- What it does: closes a small battery and logger box worn on the thigh, and holds the circuit board down.
- Box: 40 × 78 mm outside, corner radius 5, walls 2 mm. Datum: the centre of its rim, with X across, Y along and depth below the rim.
- Board: 1 mm thick, outer face 6 mm below the rim. It rests on four posts at a pitch of 26 × 64 mm.
- Fasteners on hand: self-tapping screws 2.2 × 9.5 mm, head 4.2 mm.
- A light pipe of 3 mm must show the lamp at (12, 25).
- A motion sensor, 16 × 12 × 2.5 mm, is glued to the underside at (0, 4) and must not shift against the box.
- Knocks from door frames and the wearer's hand; sweat; indoors.
- Opened for every battery change; the battery is charged in the box, over USB.
- Quantity: 20 a year.

One set of screws should hold both lid and board, so that a battery change needs four screws and no more. Four 6.6 mm bosses reach from the lid down to the board. Each is counterbored 4.6 mm wide to 3 mm above the board, which hides the head and leaves 9.5 - 3 - 1 = 5.5 mm of thread in the post.

PA12, powder-printed, suits the small number. It is tough enough for knocks, and its slightly rough underside holds glue well.

The plate is 2 mm thick and matches the box's outline. Its outer edge is rounded by 1.5 mm, as it meets clothing and hands.

Two lips, 1 mm deep and 68 mm long, drop inside the long walls with 0.3 mm of clearance on each side. They place the lid across the box before the screws go in, square to it within 0.5° (0.6 mm of play over 68 mm); lengthwise they leave the lid to the screws. They taper, so they find their way in. The screws then keep the motion sensor square to the box within 0.17°: they have 0.1 mm of play all round in their 2.4 mm holes, 34.5 mm from the lid's centre. The light pipe has a 3.1 mm hole, which leaves room for glue.

The part in CadQuery (millimetres):

```python
"""Housing lid. z = 0 is the outside of the box's floor; the box's rim lies at z = 18."""

import cadquery as cq

PRINT_GAP = 0.3
BOARD_T, BOARD_HOLE = 1, 2.4
GLUE_GAP = 0.1
TAPPING_BORE = 4.6
TAPPING_BOSS = 6.6
SCREW_SEAT = 3  # of a lid's screw, above the board that it clamps
HOUSING_SIZE, HOUSING_R, HOUSING_WALL, HOUSING_H, HOUSING_LID_T = (40, 78), 5, 2, 18, 2
HOUSING_SCREW_PITCH = (26, 64)
LOGGER_Z = 11
LAMP_AT, LAMP_D = (12, 25), 3

board, top = LOGGER_Z + BOARD_T, HOUSING_H + HOUSING_LID_T
lid = (
    cq.Workplane("XY", origin=(0, 0, HOUSING_H))
    .box(*HOUSING_SIZE, HOUSING_LID_T, centered=(True, True, False))
    .edges("|Z")
    .fillet(HOUSING_R)
    .faces(">Z")
    .edges()
    .fillet(1.5)
)
lid = (  # two lips locate it across the box
    lid.faces("<Z")
    .workplane(origin=(0, 0, HOUSING_H))
    .rarray(HOUSING_SIZE[0] - 2 * (HOUSING_WALL + PRINT_GAP) - HOUSING_LID_T, 1, 2, 1)
    .rect(HOUSING_LID_T, HOUSING_SIZE[1] - 2 * HOUSING_R)
    .extrude(1, taper=20)
)
lid = (
    lid.faces(">Z")
    .workplane(origin=(0, 0, top))
    .rarray(*HOUSING_SCREW_PITCH, 2, 2)
    .circle(TAPPING_BOSS / 2)
    .extrude(board - top)
    .faces(">Z")
    .workplane(origin=(0, 0, top))
    .rarray(*HOUSING_SCREW_PITCH, 2, 2)
    .cboreHole(BOARD_HOLE, TAPPING_BORE, top - board - SCREW_SEAT)
    .faces(">Z")
    .workplane(origin=(0, 0, top))
    .pushPoints([LAMP_AT])
    .hole(LAMP_D + GLUE_GAP)
)

result = lid
```
